- Upright side piece that carries one end of a toy car's free front axle and joins it to the deck.
- Datum: middle of the deck's tab, at the deck's underside; x to the rear, heights upward.
- The deck is 3 mm board, from height 0 to 3. Its tab is 8 mm wide, reaches 3 mm sideways and is split into two springy prongs.
- Beside the tab the deck is cut back from x = -20 to 22.5. Beyond both ends it continues outward past this piece.
- The axle is a smooth 2 mm steel rod at x = 2, height -4. It turns at up to 720 rpm.
- A loose ring, 6.5 mm across, rubs on the outer face around the axle.
- The floor is at height -19.
- Worst load: 12.5 N upward from the axle.
- A child fits it by hand, without glue. Dry indoor use.
- 20,000 a year, for left and right sides.

The piece must grip a 3 mm deck by friction and guide a light axle. A flat laser-cut plate of 3 mm MDF does both, and since both its faces are alike, one shape serves both sides.

The tab enters a slot 7.9 × 2.9 mm, 0.1 mm tight each way. A notch at each end, also 2.9 mm high, straddles the deck and stops the plate from tipping. The notch floors stand 0.2 mm clear of the deck's edges, so the tab alone sets the position. Chamfers of 0.4 mm open the notches' mouths.

The axle runs in a plain 2.2 mm hole. At 12.5 N the pressure is 12.5 / (2 × 3) = 2.1 MPa, so no bush is needed. The hole has 2.95 mm of wood above it, backed by the tab, and 3.9 mm below. The skirt ends 10 mm above the floor. A window lies above the slot.

The part in CadQuery (millimetres):

```python
"""Front plate, drawn lying flat: heights run along y, and the thickness along z."""

import cadquery as cq

SHEET = 3  # as measured on each batch, 2.8 to 3.2: the slot and the notches follow it; the axle's hole keeps its size and its height over the floor
JOINT_GRIP = 0.1  # slots are so much smaller than what goes into them
SLOT_W = SHEET - JOINT_GRIP
LEAD_IN = 0.4  # on tabs and at the mouths of notches
CORNER_R = 1
WHEEL_D = 30
AXLE_Z = WHEEL_D / 2
AXLE_HOLE = 2.2  # in the plates and the rings
FRONT_AXLE_X = 51.5
DECK_RISE = 7  # from the axles to the deck's top, which the motor lies on
DECK_TOP = AXLE_Z + DECK_RISE
DECK_Z = DECK_TOP - SHEET
AXLE_DROP = DECK_Z - AXLE_Z  # under the deck
FRONT_BAY = (29.5, 72)  # the wheel bays, from and to
FRONT_TAB_X = 49.5
TAB_W = 8
SKIRT = 9
FRONT_PLATE_OUTLINE = [(-26, -SKIRT), (28, -SKIRT), (30, 19), (16, 19), (3, 14.5), (1, 17.5), (-26, 8)]
FRONT_PLATE_WINDOW = [(-9.5, 5), (16, 5), (16, 14), (-9.5, 7.2)]
NOTCH_PLAY = 0.2
FRONT_NOTCHES = (FRONT_BAY[0] - FRONT_TAB_X + NOTCH_PLAY, FRONT_BAY[1] - FRONT_TAB_X - NOTCH_PLAY)  # the floors of the two notches


def shape(outline, radius):
    """A polygon with rounded corners, as thick as the sheet."""
    return cq.Workplane("XY").polyline(outline).close().extrude(SHEET).edges("|Z").fillet(radius)


def side_plate(outline, window, notches, axle_x):
    """What both side plates have: a window, the slot for the deck's tab, a notch at each end, and the axle's bearing."""
    notch_l = 5 * SHEET
    notch_centres = [(notches[0] - notch_l / 2, SHEET / 2), (notches[1] + notch_l / 2, SHEET / 2)]

    def at_mouth(edge):
        c = edge.Center()
        return -0.01 < c.y < SHEET and not notches[0] - 1 < c.x < notches[1] + 1

    return (
        shape(outline, CORNER_R)
        .cut(shape(window, CORNER_R / 2))
        .pushPoints([(0, SHEET / 2)])
        .rect(TAB_W - JOINT_GRIP, SLOT_W)
        .cutBlind(SHEET)
        .pushPoints(notch_centres)
        .rect(notch_l, SLOT_W)
        .cutBlind(SHEET)
        .edges("|Z")
        .filter(at_mouth)
        .chamfer(LEAD_IN)
        .pushPoints([(axle_x, -AXLE_DROP)])
        .circle(AXLE_HOLE / 2)
        .cutBlind(SHEET)
    )


result = side_plate(FRONT_PLATE_OUTLINE, FRONT_PLATE_WINDOW, FRONT_NOTCHES, FRONT_AXLE_X - FRONT_TAB_X)
```
